Two cables, each 7.5 mm thick, run side by side up a robot's arm. They are held at three places, and the loops between them flex whenever the arm moves. At each place two of these parts face each other with the cables in between: 600 a year.

Two places are on a flat strut 42 mm wide, the third on a plate tab of 24 × 40 mm, which the cables cross at 20° to its 24 mm side. Each has a single M4 thread in the middle. The cables must not creep through when a loop pulls, and must not be cut or crushed, as they carry motor and signal wires. Expect rain, mud and -20 °C.

I make both halves the same, so there is one part to stock and no wrong way round. Each is a block of 28 × 12 × 7 mm with two half-round grooves 15 mm apart, and the screw passes between them through a 4.5 mm hole. About 1.7 mm of wall is left between hole and groove. Turned by 20° with the cables, the block takes up 21 of the tab's 24 mm.

The grooves are 7.1 mm in diameter for a 7.5 mm cable. When the halves meet, each cable is squeezed by 0.4 mm, and turning the screw harder adds hardly anything. The screw gets 1 N m: the 7 mm head of an M4 cap screw then presses on the acetal with about 55 MPa, while the 3 N m usual for M4 in metal would sink it in. That grips the jacket without crushing the wires.

The loops bend the cables just where the grooves end, with every move of the arm, and sharp corners there can wear through the jacket. So I round the ends of both grooves to 1 mm, which leaves 10 of their 12 mm to grip in full. Their long edges are rounded to 0.3 mm, so that the closing halves do not nip the jacket.

Acetal is softer on the jacket than metal, and does not corrode or take up much water. At 600 a year a mould is hard to justify for such a simple block, so it is milled.

The model, in CadQuery:

```python
"""Cable clamp."""

import cadquery as cq

CABLE_D = 7.5
CLAMP_H = 7
CLAMP_HALF = 7.5

# one half; the cables lie along z
grooves = (
    cq.Workplane("XY", origin=(0, 0, -6))
    .pushPoints([(-CLAMP_HALF, 0), (CLAMP_HALF, 0)])
    .circle((CABLE_D - 0.4) / 2)
    .extrude(12)
)
part = cq.Workplane("XY").box(28, CLAMP_H, 12, centered=(True, False, True)).cut(grooves)

part = part.edges("%CIRCLE").fillet(1)  # the grooves' ends, where the loops bend the cables
part = part.edges("(|Z and <Y) exc (<X or >X)").fillet(0.3)  # their long edges, so that they do not nip the jacket
part = part.faces(">Y").workplane(origin=(0, CLAMP_H, 0)).hole(4.5)

result = part
```
